At each end of a motor's rotor a plate shuts the magnets in and gives metal to drill away when the rotor is balanced. Take the end face of the sheet pack as z = 0. The magnets, 14 by 4 mm in section, lie flat behind that face with their middles 22.6 mm from the axis. The shaft's seat is 20.04 mm, in carbon steel. At the front a shaft collar 22 mm across stands at z = 7; at the rear nothing is nearer than 14 mm. The finished rotor must pass through a stator bore of 54 mm. It turns at up to 5000 rpm and warms by about 100 K. Two a rotor make 40,000 a year.

A magnetic plate lying on the magnets' ends would short their flux, so the plate is stainless steel of a non-magnetic grade. It is a plain round shape without undercuts, which can be pressed and sintered with little waste; only the bore is sized afterwards.

The bore of 19.99 mm gives 0.05 mm of interference. Stainless steel grows more than the shaft, by about 0.011 mm over 20 mm at 100 K, so the plate stays tight on the hot rotor.

At 51 mm across, it covers the magnets and passes the stator bore with 1.5 mm to spare on each side. The rim is 6 mm thick, for the balancing drill. A hub 28 mm across brings the length to 7 mm, so the front plate fills the space between pack and collar. The same plate, turned round, serves the rear. Chamfers of 0.3 mm lead it onto the shaft.

The part in build123d (millimetres):

```python
"""Balancing plate. Shuts the magnets in, and is drilled into when the rotor is balanced; z = 0 lies on the sheets."""

from build123d import *

BALANCE_D, BALANCE_T, BALANCE_HUB_D, BALANCE_L, BALANCE_BORE = 51, 6, 28, 7, 19.99  # the bore stays tight on the hot rotor


def figure(points, plane=Plane.XY):
    """A closed sketch through (x, y) corners; a third number rounds that corner."""
    with BuildSketch(plane) as flat:
        Polygon(*[p[:2] for p in points], align=None)
        for radius in sorted({p[2] for p in points if len(p) > 2}):
            spots = [Vector(p[:2]) for p in points if p[2:] == (radius,)]
            fillet([v for v in flat.vertices() if any((Vector(v) - spot).length < 1e-6 for spot in spots)], radius)
    return flat.sketch


def section(points):
    """Half the section of a round piece, through (radius, z) corners."""
    return figure(points, Plane.XZ)


BALANCE_EDGE = [(BALANCE_D / 2, 0), (BALANCE_D / 2, BALANCE_T), (BALANCE_HUB_D / 2 + 0.3, BALANCE_T), (BALANCE_HUB_D / 2, BALANCE_T + 0.3), (BALANCE_HUB_D / 2, BALANCE_L)]

with BuildPart() as plate:
    revolve(section([(BALANCE_BORE / 2 + 0.3, 0), *BALANCE_EDGE, (BALANCE_BORE / 2 + 0.3, BALANCE_L), (BALANCE_BORE / 2, BALANCE_L - 0.3), (BALANCE_BORE / 2, 0.3)]), axis=Axis.Z)

result = plate.part
```
